A loose shelf for boxes in one bay of an open-fronted wooden cabinet. The user lifts it out and resets it by hand.

- Bay: 570 mm between side and divider, which stays constant with humidity. The back panel's face is 9 mm from the cabinet's rear, and the divider's front edge 390 mm.
- Support: four steel pins, 5 mm across, standing 8 mm out of the bay's walls, 50 and 346 mm from the cabinet's rear. The shelf must not slide off them when a box is dragged forward.
- Load: 15 kg spread over it, with no visible sag.
- Heated rooms, 30 to 65 % humidity; the cabinet's walls swell front to back like solid wood.
- 4,000 a year.

Edge-glued ash with the grain running from wall to wall keeps its length as humidity changes, so 569 mm in a 570 mm bay is safe. Front to back it swells along with the cabinet's walls. The depth of 373 mm leaves 3 mm to the back panel and sets the front edge 5 mm behind the divider's.

At 20 mm thick the sag is 5 x 150 x 559³ / (384 x 12,000 x 248,667), about 0.1 mm.

Four recesses in the underside are to drop over the pins and stop the shelf sliding forward. Each is 5.5 wide and 2.5 deep, half a pin, and runs 11 in from the end. A run of 9 is too short: the round ends leave the full width only 6.25 long, and 8 in, where a pin reaches when the shelf lies against a wall, the recess is 4.2 wide, so the shelf perches on the 5 mm pin. The run of 11 gives 8.25 at full width. They are routed from below in one set-up, after the board is sawn and its long edges are rounded 1.5 mm.

CAD program (CadQuery, mm):

```python
"""Cabinet shelf. The origin is the middle of its underside, and the front looks to -Y.

CAB_SHELF_FRONT and PIN_Y are measured from the cabinet's rear.
"""

import cadquery as cq

T = 20
EDGE_R = 1.5
CAB_SHELF_W = 569
CAB_SHELF_D = 373
CAB_SHELF_FRONT = -385
PIN_D = 5
PIN_Y = (-50, -346)
CAB_SHELF_Y = CAB_SHELF_FRONT + CAB_SHELF_D / 2
SEAT_W, SEAT_L = 5.5, 11  # recesses that trap the pins, at full width as far as a pin reaches
BOTH = (-1, 1)
PIN_SEATS = [(s * CAB_SHELF_W / 2, y - CAB_SHELF_Y) for s in BOTH for y in PIN_Y]

seats = (
    cq.Workplane("XY")
    .pushPoints(PIN_SEATS)
    .slot2D(2 * SEAT_L, SEAT_W)
    .extrude(PIN_D / 2)
)

shelf = (
    cq.Workplane("XY")
    .box(CAB_SHELF_W, CAB_SHELF_D, T, centered=(True, True, False))
    .edges("|X")
    .fillet(EDGE_R)
    .cut(seats)
)

result = shelf
```
